Each end of a robot's upper arm needs a piece that joins a plain tube to a joint housing.
- Tube: aluminium, 85 mm outside, 79 mm inside, bore as drawn.
- Housing: a lip with a 106 mm bore, 11 mm deep, and a flat end face, which is the datum. Ten M4x10 countersunk screws come in radially, 5.3 mm inside the face, from 18° in steps of 36°. Their tips reach 46.3 mm from the axis. A slot in the lip at 0° takes a 3 mm dowel, 2.2 mm inside the face.
- A sealing band needs a 113 mm seat for 2.3 mm beyond the face; the arm is 115 mm across there.
- Load: 150 N m, in bending or in twist.
- Wires with plugs 10.2 mm wide pass through.
- 8,000 a year.

Welding would warp the seat and soften the alloy, so the tube is bonded on. The bonding spigot is 78.7 mm across and 20 mm long, which leaves 0.15 mm for glue in the raw bore. In twist the glue sees 150,000 / (2π × 39.35² × 20) = 0.8 MPa, and in bending about 1.5 MPa.

The piece is turned from thick 6061-T6 tube, tapped in a jig and anodised. At the housing a 105.9 mm spigot, 10.5 mm long, fills the lip. Its wall is 6.45 mm, so each M4 screw has thread over that whole depth. The dowel's hole is 2.98 mm, a press fit.

Beyond the band's seat the outside narrows from 115 to 85 mm within 22 mm of the face. The inside follows as a funnel from 93 to 73.7 mm, which saves weight.

CAD program (CadQuery, mm):

```python
"""Upper tube end."""

import cadquery as cq

WIDE_PLAY = 0.05  # on the radius, for pilots over 100 across
PRESS = 0.01
EDGE = 0.4  # lead-in chamfer
BAND_WALL = 1
SLIDE_WALL = 0.5
BAND_PROUD = 0.5
CLOCK_PIN_D, CLOCK_PIN_AT = 3, 2.2  # stands out of each spigot, into a slot in the lip

# Large port
r, port_bore_r = 58, 53
lip, lap = 10.5, 2.3
screw, count, screw_at = 4, 10, 5.3
skin_r = r - BAND_PROUD
spigot_r = port_bore_r - WIDE_PLAY
lip_r = r - BAND_WALL - SLIDE_WALL
track = lap + 0.3  # of this piece, turned to the lip's size: the sealing band presses a thin slide ring, which lies under it, on both
angles = [(k + 0.5) * 360 / count for k in range(count)]

UPPER_TUBE_R = 42.5
TUBE_WALL = 3
TUBE_SPIGOT, TUBE_PLAY = 20, 0.15  # bonded in the tube's raw bore
length, mouth_r = 22, 46.5
socket_r = UPPER_TUBE_R - TUBE_WALL - TUBE_PLAY
bore_r = socket_r - 2.5
top = length + TUBE_SPIGOT


def radial_hole(d, angle, z):
    """A cutter through the port's spigot, from outside inward."""
    return (
        cq.Workplane("YZ", origin=(port_bore_r, 0, z))
        .circle(d / 2)
        .extrude(-(port_bore_r - mouth_r + 1))
        .rotate((0, 0, 0), (0, 0, 1), angle)
    )


# z = 0 seats on the lip; the spigot lies below, the flare and the tube's spigot above.
end = (
    cq.Workplane("XZ")
    .polyline([
        (mouth_r, -lip),
        (spigot_r, -lip),
        (spigot_r, 0),
        (lip_r, 0),
        (lip_r, track),
        (skin_r, track),
        (skin_r, track + 1.2),
        (UPPER_TUBE_R, length),
        (socket_r, length),
        (socket_r, top),
        (bore_r, top),
        (bore_r, length - 3),
        (mouth_r, 3),
    ])
    .close()
    .revolve(360, (0, 0, 0), (0, 1, 0))
)
end = end.faces("<Z").edges(cq.selectors.RadiusNthSelector(0)).chamfer(EDGE)
end = end.faces("<Z").edges(cq.selectors.RadiusNthSelector(-1)).chamfer(0.5)
end = end.faces(">Z").edges(cq.selectors.RadiusNthSelector(0)).chamfer(EDGE)
end = end.faces(">Z").edges(cq.selectors.RadiusNthSelector(-1)).chamfer(0.6)

for angle in angles:
    end = end.cut(radial_hole(screw, angle, -screw_at))

# Where the dowel enters the spigot.
end = end.cut(radial_hole(CLOCK_PIN_D - 2 * PRESS, 0, -CLOCK_PIN_AT))

result = end
```
